This gear takes the first reduction in a toy servo and hands it on to the second. Heights count from the lower of the two faces between which it runs; the upper is at 9.05 mm.

- It turns on a fixed steel pin, 1.5 mm across.
- Driven by a nylon gear: 30 teeth, module 0.5, no shift, at heights 6.2 to 8.9 mm, 17.5 mm away.
- Drives a glass-filled nylon gear: 27 teeth, module 0.7, profile shift -0.3, at 3.5 to 5.5 mm, 12.635 mm away, three times slower.
- Pressure angle 20 degrees.
- Up to 50 mN m at a stall; 2050 rpm free.
- Greased for life, quiet, 300,000 a year.

The centre distances fix the teeth. At module 0.5, 17.5 mm leaves 40 teeth for the wheel. The 3:1 step asks for 9 teeth of module 0.7, and 12.635 mm then needs a profile shift of +0.35. That shift is welcome: nine plain teeth would be undercut, and their root would leave 1.4 mm over the bore where it now leaves 1.7 mm.

At a stall the small teeth push with 50 / 3.15 = 16 N. I round every root fully, as the notch is where such teeth break.

Both neighbours are nylon, so this one is acetal, which runs well against it. It is moulded in one piece. The wheel is 2.7 mm wide. The small gear runs on down to 0.15 mm above the lower face, far past its mate, and so serves as the spacer: no separate sleeve, and 8.75 mm of bore to keep the wheel from tilting. The 1.6 mm bore is chamfered at both ends for the pin.

The part in FreeCAD (millimetres):

```python
"""First gear."""

import FreeCAD as App
import Part
from FreeCAD import Vector
from math import acos, cos, degrees, pi, radians, sin, tan

DRUM_H = 19.9
LEAD_IN = 0.3
GEAR_BORE = 1.6
GEAR_PLAY = 0.15
LEVELS = {"first": (6.2, 8.9)}
PRESSURE_ANGLE, BACKLASH, DEDENDUM = 20, 0.1, 1.3
FIRST_9 = (9, 0.7, 0.35)
FIRST_40 = (40, 0.5, 0)


def polar(radius, angle):
    return Vector(radius * cos(radians(angle)), radius * sin(radians(angle)), 0)


def straight(face, z0, z1):
    return face.translated(Vector(0, 0, z0)).extrude(Vector(0, 0, z1 - z0))


def gear(teeth, module, shift):
    """An involute spur gear's outline, with a tooth on +x. Each root is one full round that blends into both flanks."""
    alpha, pitch, step = radians(PRESSURE_ANGLE), teeth * module / 2, 360 / teeth
    base, root = pitch * cos(alpha), pitch - module * (DEDENDUM - shift)
    tip = pitch + module * (1 + shift)
    involute, slant = lambda a: tan(a) - a, lambda r: acos(min(base / r, 1))
    half = lambda r: degrees((pi / 2 + 2 * shift * tan(alpha) - BACKLASH / 2) / teeth + involute(alpha) - involute(slant(r)))
    foot = root
    for _ in range(10):         # where the round meets the flank
        gap = radians(step / 2 - half(foot))
        foot = root / cos(gap) + foot * tan(gap) * tan(pi / 4 - (slant(foot) + gap) / 2)
    start = max(base, foot)
    flank = (start, start + 0.4 * (tip - start), tip)
    at = lambda r, side, turn: polar(r, turn + side * half(r))
    edges = []
    for n in range(teeth):
        turn = n * step
        if foot < base:
            edges.append(Part.LineSegment(at(foot, -1, turn), at(base, -1, turn)).toShape())
        edges.append(Part.Arc(*[at(r, -1, turn) for r in flank]).toShape())
        edges.append(Part.Arc(at(tip, -1, turn), polar(tip, turn), at(tip, 1, turn)).toShape())
        edges.append(Part.Arc(*[at(r, 1, turn) for r in reversed(flank)]).toShape())
        if foot < base:
            edges.append(Part.LineSegment(at(base, 1, turn), at(foot, 1, turn)).toShape())
        edges.append(Part.Arc(at(foot, 1, turn), polar(root, turn + step / 2), at(foot, -1, turn + step)).toShape())
    return Part.Face(Part.Wire(edges))


rims = [(FIRST_9, GEAR_PLAY, LEVELS["first"][0]), (FIRST_40, *LEVELS["first"])]

pinion, wheel = [straight(gear(*teeth), low, high) for teeth, low, high in rims]
p = pinion.fuse(wheel).removeSplitter()
p = p.cut(Part.makeCylinder(GEAR_BORE / 2, 2 * DRUM_H, Vector(0, 0, -DRUM_H)))
bore_rims = [e for e in p.Edges if isinstance(e.Curve, Part.Circle) and e.isClosed() and e.Curve.Radius < GEAR_BORE]
result = p.makeChamfer(LEAD_IN, bore_rims)

Part.show(result)
```
